A drone stands on two steel foot tubes, joined by two carbon cross tubes. At each of the four crossings we need a joint that also serves as the foot on the ground. It has to go on after the tubes are in place, so plan it as two pieces: eight per aircraft, 640 a year.

Datum: where the axes meet, 26 mm above the ground. The foot tube is 22 mm across, runs through, and is straight for 60 mm one way and 70 mm the other. The cross tube is 28 mm across, with a 25 mm bore, and leaves at a right angle. It ends 15 mm from the datum and has an upright 6.2 mm hole 32 mm from it.

A hard landing puts 3 kN on each foot and pushes it outward, away from the cross tube, with about 1.2 kN. Expect grit, water and frost.

640 a year justify a mould, above all if one shape serves as upper and lower half. So the part is symmetrical along the foot tube, and each screw pocket, 7.3 mm across its flats, takes either an M4 head or its nut. Glass-filled PA6-GF30 is stiff and tough enough for a foot.

Two rings of 26 mm radius stand on the ground and keep the steel tube off it. Between them the body is pocketed to 3 mm walls, so that it cools evenly, and 2 mm ribs grip the tubes. Draft is 1 degree from the joint face.

Water gets in at the joint. Without drains it would stand up to 23 mm deep in the lower half and could split the 3 mm walls when it freezes. So each of the eight pockets round the tubes has a 4 mm hole through its outer wall, square to the joint face. In six it goes through the middle. In the two rings the ground would close it there, so it sits 8 mm from the foot tube's axis, toward the cross tube; it then opens about 1 mm above the ground and leaves less than 1 mm of water. The upper half has the same holes, and rain that enters by them leaves by the lower ones.

Each half stops 0.3 mm short of the middle, so four M4 screws pinch the tubes before the halves meet. Pinching alone might slip under 1.2 kN. A 5.9 mm peg in each half enters the cross tube's hole; the two see 1,200 / 55 mm² = 22 MPa.

The model, in CadQuery:

```python
"""Tee half. Two of them pinch a foot and a cross tube between their ribs; the rings stand on the ground."""

import math

import cadquery as cq

DRAFT = 1
CLEAR = {3: 3.4, 4: 4.5, 5: 5.5, 6: 6.6, 8: 9, 10: 10.5}
SIDES = (1, -1)
LEG_D = 22
FOOT_Z = 26
CROSS_D = 28
CROSS_BORE = 25
CROSS_STOP = 15
PEG_X, PEG_D = -32, 6             # pegs in the tees keep the feet from spreading
TEE_D, TEE_LENGTH, TEE_RING, TEE_BRANCH_D, TEE_BRANCH, TEE_GAP, TEE_SEAT = 35, 90, 19, 38, 70, 0.3, 4.3
TEE_WALL, TRUNK_POCKETS, BRANCH_POCKETS = 3, [(-26, -10), (-8, 8), (10, 26)], [(-67, -51), (-49, -33), (-31, 0.3 - CROSS_STOP)]
TEE_SCREWS = [(x, s * y) for x, y in ((18, 35.5), (-21, 21)) for s in SIDES]
TEE_DRAIN_D, RING_DRAIN_X = 4, -8  # the rings' drains lie aside, where the ground doesn't close them
TEE_DRAINS = [*[(0, sum(y) / 2) for y in TRUNK_POCKETS], *[(sum(x) / 2, 0) for x in BRANCH_POCKETS], *[(RING_DRAIN_X, y) for _, y in TEE_SCREWS[:2]]]
NUT_POCKET = 7.3


def trunk_rod(d, reach):
    return cq.Workplane("XZ").circle(d / 2).extrude(reach, both=True)


def branch_rod(d, start=0):
    return cq.Workplane("YZ", origin=(start, 0, 0)).circle(d / 2).extrude(-100)


def drafted(x, y):
    """A block between pairs of x and y that narrows upward from its foot."""
    return (
        cq.Workplane("XY")
        .center(sum(x) / 2, sum(y) / 2)
        .rect(x[1] - x[0], y[1] - y[0])
        .extrude(FOOT_Z + 4, taper=DRAFT)
    )


def slot_pocket(x, y):
    """Room for a nut in a ring, wider upward."""
    height = FOOT_Z + 4
    growth = 2 * height * math.tan(math.radians(DRAFT))
    return (
        cq.Workplane("XY", origin=(x, y, TEE_SEAT))
        .rect(NUT_POCKET, 13)
        .workplane(offset=height)
        .rect(NUT_POCKET + growth, 13 + growth)
        .loft(ruled=True)
    )


def hexagon(width):
    """Corners of a hexagon with flats toward -x and +x, from its width over flats."""
    radius = width / 2 / math.cos(math.radians(30))
    return [(radius * math.cos(math.radians(a)), radius * math.sin(math.radians(a))) for a in range(30, 390, 60)]


def hex_pocket(x, y):
    """Room for a nut beside the branch, wider upward."""
    height = 20
    growth = 2 * height * math.tan(math.radians(DRAFT))
    return (
        cq.Workplane("XY", origin=(x, y, TEE_SEAT))
        .polyline(hexagon(NUT_POCKET))
        .close()
        .workplane(offset=height)
        .polyline(hexagon(NUT_POCKET + growth))
        .close()
        .loft(ruled=True)
    )


def tee_skin():
    end, ring_from = TEE_LENGTH / 2, TEE_LENGTH / 2 - TEE_RING
    ring = (
        cq.Workplane("XZ", origin=(0, end, 0))
        .circle(FOOT_Z)
        .extrude(TEE_RING)
        .edges("%CIRCLE")
        .chamfer(1.5)
        .intersect(drafted((-40, 40), (ring_from, end)))
    )
    branch = branch_rod(TEE_BRANCH_D).intersect(drafted((-TEE_BRANCH, -8), (-40, 40)))
    bosses = cq.Workplane("XY").pushPoints(TEE_SCREWS[2:]).circle(7).extrude(TEE_SEAT + 4, taper=DRAFT)
    above_gap = cq.Workplane("XY", origin=(0, 0, TEE_GAP)).box(300, 300, 100, centered=(True, True, False))
    skin = (
        trunk_rod(TEE_D, end - 1)
        .union(ring)
        .union(ring.mirror("XZ"))
        .union(branch)
        .union(bosses)
        .intersect(above_gap)
    )
    for x, y in TEE_SCREWS[:2]:
        skin = skin.cut(slot_pocket(x, y))
    for x, y in TEE_SCREWS[2:]:
        skin = skin.cut(hex_pocket(x, y))
    return skin


trunk, hoop = (trunk_rod(d - 2 * TEE_WALL, 50) for d in (TEE_D, 2 * FOOT_Z))
branch = branch_rod(TEE_BRANCH_D - 2 * TEE_WALL)

tee = tee_skin()
for y in TRUNK_POCKETS:
    tee = tee.cut(trunk.intersect(drafted((-12, 20), y)))
for _, y in TEE_SCREWS[:2]:
    tee = tee.cut(hoop.intersect(drafted((-30, 11.5), (y - 6.5, y + 6.5))))
for x in BRANCH_POCKETS:
    tee = tee.cut(branch.intersect(drafted(x, (-20, 20))))
tee = (
    tee.cut(branch.intersect(drafted((-20, -11), (-7.9, 7.9))))
    .cut(trunk_rod(LEG_D, 100))
    .cut(branch_rod(CROSS_D, -CROSS_STOP - 2))
)

peg = (
    cq.Workplane("XY", origin=(PEG_X, 0, CROSS_BORE / 2 - 1))
    .circle(PEG_D / 2 - 0.05)
    .extrude((TEE_BRANCH_D - CROSS_BORE) / 2 - 1, taper=-DRAFT)
)
screw_holes = cq.Workplane("XY").pushPoints(TEE_SCREWS).circle(CLEAR[4] / 2).extrude(FOOT_Z + 4)
drains = cq.Workplane("XY").pushPoints(TEE_DRAINS).circle(TEE_DRAIN_D / 2).extrude(FOOT_Z + 4)

result = tee.union(peg).cut(screw_holes).cut(drains)
```
